- Window for two white LEDs in the underside of a quadcopter's motor pod, so that the pilot sees the craft from below.
- Datum: inner face of the pod's floor, on the rotor's axis.
- Floor: 1.2 mm thick, with a round hole of 18.1 mm; the window goes in from inside.
- Above: the LEDs' circuit board has its underside at 3.2 mm, and clipped pins hang 1.2 mm below that.
- The light should look like one soft disc, not two points.
- Grass and small stones strike it on landing.
- 80,000 a year.

Only 2 mm is free between the floor and the pins, so whatever lies inside has to be thin. A flange 1 mm thick and 20.6 mm across sits on the floor, gives the glue a face and leaves 1 mm to the pins. Because it is wider than the hole, the window cannot drop out through it; a knock from below is held by the glue.

From the flange a dish of 18 mm goes down through the hole and stands 1.5 mm proud outside. That puts the diffusing face further from the LEDs than a flat disc would, and the spots blend better. The rounded edge sheds grass.

Milky polycarbonate scatters the light and survives stones at a wall of 1 mm. The dish has draft inside and out and draws straight from a two-part mould.

The part in build123d (millimetres):

```python
"""Lamp cover. A milky dish in the cup's floor, under the lights of the speed controller; the origin lies under its flange"""

import math
from build123d import *

DRAFT = 1.5
POD_WALL = 1.2
LAMP_D, LAMP_T, LAMP_FLANGE, LAMP_PROUD = 18, 1, 1.3, 1.5


def slope(degrees):
    return math.tan(math.radians(degrees))


UP = (Align.CENTER, Align.CENTER, Align.MIN)


def posts(spots, d, z0, z1, draft=0.0):
    """Bosses, pegs or holes of diameter d at z0, which narrow toward z1 by the draft."""
    high, planes = abs(z1 - z0), [Plane((x, y, z0), z_dir=(0, 0, z1 - z0)) for x, y in spots]
    return [Solid.make_cone(d / 2, d / 2 - high * slope(draft), high, p) if draft else Solid.make_cylinder(d / 2, high, p) for p in planes]


def lamp_room():
    deep = POD_WALL + LAMP_PROUD
    with BuildPart() as room:
        add(posts([(0, 0)], LAMP_D - 2 * LAMP_T, LAMP_T, LAMP_T - deep, DRAFT))
        fillet(room.edges().group_by(Axis.Z)[0], LAMP_PROUD - LAMP_T)
    return room.part


with BuildPart() as lamp:
    add(posts([(0, 0)], LAMP_D, 0, -POD_WALL - LAMP_PROUD, 0.7))
    fillet(lamp.edges().group_by(Axis.Z)[0], LAMP_PROUD - 0.1)
    Cylinder(LAMP_D / 2 + LAMP_FLANGE, LAMP_T, align=UP)
    add(lamp_room(), mode=Mode.SUBTRACT)

result = lamp.part
```
